This piece closes the front of a toy quadcopter's body, carries its two headlamps and lets cooling air in to the electronics.

Datum: the body's middle plane (x), the ground (z), and the front faces of two fixing lugs (y, forward).

- Lugs: at x ±13.7, z 42.8, each 1.25 thick. A 1.7 x 6 tapping screw comes through from behind.
- Lamps: axes at x ±24.5, z 43.9, facing forward, fitted from the front. Rim Ø13.72, 2.4 long; the body behind it is Ø11.6 and 6.7 deep.
- Body edge to meet: 0.1 behind a seam line that runs at y 1.0 as far as x ±18, then sweeps forward to y 8.4 at x ±36. The edge is round about the lamp axes, radius 9, and spans z 36.3 to 47.8 between them.
- Camera head below: it tilts about an axis at y 12.4, z 21.5, and over that axis it reaches z 34.8 within x ±13, and z 36.7 within x ±3.
- Propeller tips pass at x ±34.2, z 49 to 53.
- Air opening: at least 40 mm².
- 200,000 a year.

The piece has to hold two lamps, meet a swept body edge and breathe, all facing forward. I mould it in ABS and draw it forward, so lamp seats and air slots need no slides.

Two barrels, joined by a brow, continue the body's round flanks with 1 mm walls. Each barrel's front wall is 3 mm thick. A Ø13.8 seat goes 2.2 mm into it and leaves a ledge 0.8 mm wide and 0.8 mm thick, on which the lamp's rim is glued. A Ø12.2 hole passes the lamp's body, and a 0.3 mm chamfer leads the rim in.

Two bosses reach back to the lugs. Their holes are 5.7 mm deep, and the screws use 4.75 mm of that.

The grille has nine slots at 3.2 mm pitch. The outer two lie over the screw bosses, so they are blind. The seven open ones, each about 1.8 x 5.2 mm, give some 65 mm². The rear edge stays 0.1 mm short of the seam line, which makes the joint 0.2 mm wide. The brow's underside slopes down to the rear and meets it at z 36.3, level with the body's edge. For that I draw the brow's lower rear corner at z 35.2, behind the seam; at z 36.0 the underside would end 0.4 mm above the body's edge and leave a step. The camera head clears it: the brow's nearest corner, at y 5.6 and z 37.6, is 17.5 mm from the tilt axis, and the head sweeps 15.2 mm.

The part in CadQuery (millimetres):

```python
"""Nose. x and z are as in the brief; y runs to the rear, and the lugs' front faces lie at y -62.6."""

import math
import cadquery as cq

SKIN = 1.0                      # wall of the sculpted shells
DRAFT = 0.75
PILOT = 1.35
BOSS = 3.8
NOSE_SEAM = [(18, -63.6), (36, -71.0)]
LAMP_X = 24.5
LAMP_Y = -81.2
LAMP_Z = 43.9
LAMP_R = 8.5
BEZEL_R = 6.9
BEZEL_SEAT = 2.2
LAMP_LIP = 1.4
GRILLE_SLOTS, GRILLE_PITCH = 9, 3.2
NOSE_SCREW = (13.7, 42.8)
NOSE_BOSS_Y = -62.6


def shifted(points, inset):
    """The corners of an anticlockwise outline, moved inward."""
    corners, moved = [cq.Vector(p[0], p[1]) for p in points], []
    for k, here in enumerate(corners):
        before, after = here - corners[k - 1], corners[(k + 1) % len(corners)] - here
        a, b = (cq.Vector(-way.y, way.x).normalized() for way in (before, after))
        moved.append(here + (a + b) * (inset / (1 + a.dot(b))))
    return moved


def outline(workplane, points, inset=0.0):
    """A wire through anticlockwise corners (x, y) or (x, y, radius)."""
    corners, bends = shifted(points, inset), []
    for k, here in enumerate(corners):
        a = (here - corners[k - 1]).normalized()
        b = (corners[(k + 1) % len(corners)] - here).normalized()
        radius = max(points[k][2] - inset, 0.3) if len(points[k]) > 2 else 0
        run = radius * math.tan(a.getAngle(b) / 2)
        bends.append((here - a * run, here + b * run, radius))
    path = workplane.moveTo(bends[-1][1].x, bends[-1][1].y)
    for start, end, radius in bends:
        path = path.lineTo(start.x, start.y)
        if radius:
            path = path.tangentArcPoint((end.x, end.y), relative=False)
    return path.close()


def pegs(x, z, d, y0, y1, draft=DRAFT):
    """A pair of round bosses or holes of diameter d at y0; the draft narrows them toward y1."""
    length = abs(y1 - y0)
    if draft:
        taper = length * math.tan(math.radians(draft))
        solid = cq.Solid.makeCone(d / 2, d / 2 - taper, length)
    else:
        solid = cq.Solid.makeCylinder(d / 2, length)
    place = cq.Plane(origin=(x, y0, z), xDir=(1, 0, 0), normal=(0, y1 - y0, 0))
    solid = solid.moved(place.location)
    return cq.Workplane(obj=cq.Compound.makeCompound([solid, solid.mirror("YZ")]))


def behind_nose(gap=0.1):
    """All that lies behind the nose's seam."""
    (x0, y0), (x1, y1) = NOSE_SEAM
    half = [(x0, y0), (x1 + 30, y1 + 30 * (y1 - y0) / (x1 - x0)), (x1 + 30, 85)]
    plan = half + [(-x, y) for x, y in reversed(half)]
    base = cq.Workplane("XY", origin=(0, 0, LAMP_Z - 65))
    return outline(base, plan, gap - 65 * math.tan(math.radians(DRAFT))).extrude(100, taper=DRAFT)


def nose_body(inset):
    brow = [(-60, 35.2), (-60, 48.6), (-71.6, 45.9, 2.0), (-68.2, 37.6, 1.0)]
    barrels = pegs(LAMP_X, LAMP_Z, 2 * (LAMP_R - inset) + 1.6, -58, LAMP_Y + 3 * inset, 2)
    side = cq.Workplane("YZ", origin=(-LAMP_X, 0, 0))
    return outline(side, brow, inset).extrude(2 * LAMP_X).union(barrels)


def grille():
    """The two outer slots are blind, over the screw bosses."""
    slot = cq.Sketch().rect(5.3, 1.9).vertices().fillet(0.4)
    inner = (
        cq.Workplane("ZX", origin=(0, -73, 41.45))
        .rarray(1, GRILLE_PITCH, 1, GRILLE_SLOTS - 2)
        .placeSketch(slot).extrude(6.2, taper=1)
    )
    outer = (
        cq.Workplane("ZX", origin=(0, -73, 41.45))
        .rarray(1, (GRILLE_SLOTS - 1) * GRILLE_PITCH, 1, 2)
        .placeSketch(slot).extrude(6.2, taper=1)
    )
    return inner, outer.cut(nose_body(0.3))


outside = (
    nose_body(0)
    .edges()
    .filter(
        lambda e: e.geomType() != "LINE"
        and 14 < abs(e.positionAt(0.5).x) < 21
        and -75 < e.positionAt(0.5).y < -61
    )
    .fillet(2.6)
)
lip = pegs(LAMP_X, LAMP_Z, 2 * LAMP_R + 3, LAMP_Y + LAMP_LIP, LAMP_Y - 1, 0).cut(
    pegs(LAMP_X, LAMP_Z, 2 * LAMP_R - 0.25, LAMP_Y + LAMP_LIP, LAMP_Y - 1, 2)
)
outside = outside.cut(lip).edges("<Y").fillet(0.5)

nose = outside.cut(nose_body(SKIN)).cut(behind_nose(-0.1))

# screw bosses and the cored holes of their tapping screws
bosses = pegs(*NOSE_SCREW, BOSS + 0.2, -72, NOSE_BOSS_Y).intersect(nose_body(SKIN / 2))
nose = nose.union(bosses).cut(pegs(*NOSE_SCREW, PILOT + 0.08, NOSE_BOSS_Y, -68.3, 0.6))

# bezel seats, with a chamfer at the mouth
for d, y in ((2 * BEZEL_R, LAMP_Y + BEZEL_SEAT), (2 * BEZEL_R - 1.6, LAMP_Y + 4)):
    nose = nose.cut(pegs(LAMP_X, LAMP_Z, d, LAMP_Y - 1, y, 0))
nose = nose.cut(pegs(LAMP_X, LAMP_Z, 2 * BEZEL_R + 0.8, LAMP_Y - 0.1, LAMP_Y + 0.4, 45))

for slots in grille():
    nose = nose.cut(slots)

result = nose
```
